Along each side of a drone's fuselage, one strip must join the thin belly shell to the side panel above it and form a rim for the lift-off hatch. With its front end as datum, it runs 1,056 mm aft at the seam; the shell's inner half-width there is 149.3 mm at 0, 168.4 at 85, 184.5 at 185, 194.1 at 285 and 198.5 from 420 on, with walls leaning in 1.5° above and below the seam. The hatch, with a foam seal, covers the front 557 mm and the panel the rest, while frames at 551, 978 and 1,053 mm can be notched around it. The forward batteries put about 400 N of push or pull through each strip at 2.5 g, and 80 are needed a year.

The strip has to follow a curve in plan, give both shells a glue face and carry a modest end load. Laser-cut birch plywood does this without steaming or bending: the curve is simply cut into the sheet.

It is 9 mm thick and centred on the seam. The lower 4.5 mm bonds inside the belly, and the upper 4.5 mm takes the side panel or stands up as the hatch's rim. A width of 14 mm across the fuselage gives 126 mm² of section, so 400 N makes only about 3 MPa of direct stress. The curve adds bending, for between its front end and the first frame the strip stands up to 20 mm off a straight line. The load builds up along the glue line and is about 200 N halfway, so 200 × 20 / 294 mm³ makes 14 MPa there, and about 15 with the direct stress. Birch plywood bears some 30.

The outer edge is cut square although the walls lean, so I set it in by 0.12 mm beyond the 0.15 mm glue line. The edge then doesn't touch the shell at top or bottom. Varnish protects it, and turning the strip over makes the other side.

CAD program (OpenSCAD, mm):

```openscad
// Longeron. It joins belly and side panel, and stands above the seam as the hatch's rim.
//
// The finished strip's front end is at y = 215, and y runs aft; x = 0 is the fuselage's middle, and z = 0 the seam.

$fn = 96;

BOND = 0.15;
DRAFT = 1.5;  // of the formed and moulded shells; the hull's sides have it too
LEAN = tan(DRAFT);
HULL_HALF = 200;
HULL_WALL = 1.5;
NOSE_END = 130;
HULL = [  // control rows at the seam: station, half width, share of the inset (more where the skin slopes)
    [NOSE_END, 126, 1.05],
    [298, 181, 1.03],
    [467, HULL_HALF, 1],
    [635, HULL_HALF, 1]
];
HULL_END = 1271;
LONGERON_START = 215;
LONGERON_W = 14;
LONGERON_T = 9;

inset = HULL_WALL + BOND + LEAN * LONGERON_T / 2;

function bezier(p, t) =
    pow(1 - t, 3) * p[0] + 3 * t * pow(1 - t, 2) * p[1] + 3 * t * t * (1 - t) * p[2] + pow(t, 3) * p[3];

// The hull's side at the seam, from the nose's end to past the tail end.
side = [for (row = HULL) [row[1] - inset * row[2], row[0]]];
waterline = concat(
    [for (k = [0:$fn]) bezier(side, k / $fn)],
    [[side[3][0], HULL_END + 60]]
);

module strip() {
    intersection() {
        polygon(concat(
            waterline,
            [for (k = [len(waterline) - 1:-1:0]) waterline[k] - [LONGERON_W, 0]]
        ));
        translate([0, LONGERON_START])
            square([2 * HULL_HALF, HULL_END - LONGERON_START]);
    }
}

// A piece cut from sheet, with its middle on z = 0.
module flat(thickness) {
    translate([0, 0, -thickness / 2])
        linear_extrude(height = thickness)
            children();
}

flat(LONGERON_T) strip();
```
